Please design the axle that carries and turns one wheel of a robot base. Zero is the joint face of its gear case; plus is outward.

- Two bearings, 15 × 32 × 9 mm, sit at −9 to 0 and at 19 to 28 mm. The outer one's ring is fixed in the case; the inner one floats.
- Between them, from 0 to 19 mm, goes a gear with its shims: 15 mm bore, 5 mm keyway.
- The wheel's flange, with the same bore and keyway, reaches from 32 to 69 mm. Its bore starts with a 0.5 mm chamfer.

The wheel's mid-plane is at 64 mm. Reckon with 550 N upward from the floor, as far out as 80 mm. Torque peaks at 8.2 N m and speed is 158 rpm. The outer end is exposed to indoor dust and damp. Inboard there is free room to −15 mm. 300 a year.

Bending governs. At the outer bearing's middle the moment is 550 × (80 − 23.5) = 31 N m, which gives 94 MPa in a 15 mm section. C45 carries that with room for the notch at the shoulder. It is turned, its bearing seats are ground, and it is blackened and oiled against damp; the black layer alone hardly stops rust.

The corners at the collar's two faces have a radius of 0.25 mm, to be kept within 0.2 to 0.3 mm. Were they dead sharp, a grinding wheel couldn't cut the one at the bearing, and both would invite fatigue cracks. More could hold the bearing off the collar, as the corner of its ring may be as small as 0.3 mm; the flange's chamfer clears it.

A 20 mm collar from 28 to 32 mm does two jobs: it bears on the outer bearing and gives the flange a stop. The shaft ends at 68.5 mm, 0.5 mm inside the flange, so an M6 end screw and washer pull the flange tight against the collar. A circlip groove behind the inner bearing holds the stack.

The inner seat is slightly smaller than the outer one, so the outer bearing and the gear slide over it. Two round-ended keyways, 12 mm long for the gear and 25 mm for the flange, carry the torque.

The part in CadQuery (millimetres):

```python
"""Wheel shaft."""

import math
import cadquery as cq

PITCH = {2: 0.4, 3: 0.5, 4: 0.7, 5: 0.8, 6: 1, 8: 1.25}
WHEEL_CIRCLE = 264
SHAFT_BEARING = (15, 32, 9)
DRIVE_FLANGE_END = 5
ARM_R = 200
PLATE_T = 12
WHEEL_Z = WHEEL_CIRCLE - ARM_R
ROOM_DEPTH = 19
SHAFT_D, SHAFT_FIT, COLLAR_D, COLLAR_L, CLIP_GROOVE, CLIP_SLOT = 15, 0.02, 20, 4, 14.3, 1.1  # DIN 471 groove
COLLAR_Z = ROOM_DEPTH + SHAFT_BEARING[2]
COLLAR_ROOT_R = 0.25  # 0.2 to 0.3: the corner of the bearing's ring may be as small as 0.3
SHAFT_END, SHAFT_THREAD = WHEEL_Z + DRIVE_FLANGE_END - 0.5, 16
SHAFT_KEY, SHAFT_KEY_DEPTH, SHAFT_KEYS = 5, 3, ((9.5, 12), (50, 25))  # DIN 6885: (middle, length)
LIGHT_PRESS = 0.01


def tan(angle):
    return math.tan(math.radians(angle))


def turned(*profile):
    """A round piece from its half section of (radius, z)."""
    return cq.Workplane("XZ").polyline(profile).close().revolve(360, (0, 0), (0, 1))


def tapped_depth(d, thread):
    """How deep the tap drill's full diameter goes under a blind thread."""
    return thread + 3 * PITCH[d]


def tapped(d, thread):
    """What a blind tapped hole takes away, down from z = 0."""
    core, depth = (d - PITCH[d]) / 2, tapped_depth(d, thread)
    return turned((0, 0), (d / 2, 0), (d / 2, -thread), (core, -thread), (core, -depth), (0, -depth - core / tan(59)))


def key_seat(width, length, d, depth, z):
    """A keyway with round ends, on its floor, that faces +x."""
    return cq.Workplane("YZ", origin=(d / 2 - depth, 0, z)).slot2D(length, width, 90).extrude(width)


def shaft_profile():
    """The inner bearing's seat is the smaller, so that the outer bearing and the gear pass over it."""
    inner, a, fit, b, clip = SHAFT_D / 2, (SHAFT_D + LIGHT_PRESS) / 2, (SHAFT_D - SHAFT_FIT) / 2, COLLAR_D / 2, -SHAFT_BEARING[2]
    return [(inner - 0.5, -PLATE_T), (inner, 0.5 - PLATE_T), (inner, clip - CLIP_SLOT), (CLIP_GROOVE / 2, clip - CLIP_SLOT), (CLIP_GROOVE / 2, clip), (inner, clip), (inner, 0), (fit, 1), (fit, ROOM_DEPTH - 1), (a, ROOM_DEPTH),
            (a, COLLAR_Z), (b, COLLAR_Z), (b, COLLAR_Z + COLLAR_L), (fit, COLLAR_Z + COLLAR_L), (fit, SHAFT_END - 0.5), (fit - 0.5, SHAFT_END)]


def at_collar_root(edge):
    """The corners at the collar's two faces."""
    return (edge.geomType() == "CIRCLE" and edge.radius() < COLLAR_D / 2 - 1
            and any(abs(edge.Center().z - z) < 0.01 for z in (COLLAR_Z, COLLAR_Z + COLLAR_L)))


shaft = (
    turned((0, -PLATE_T), *shaft_profile(), (0, SHAFT_END))
    .edges().filter(at_collar_root).fillet(COLLAR_ROOT_R)
    .cut(tapped(6, SHAFT_THREAD).translate((0, 0, SHAFT_END)))
)
for z, length in SHAFT_KEYS:
    shaft = shaft.cut(key_seat(SHAFT_KEY, length, SHAFT_D, SHAFT_KEY_DEPTH, z))

result = shaft
```
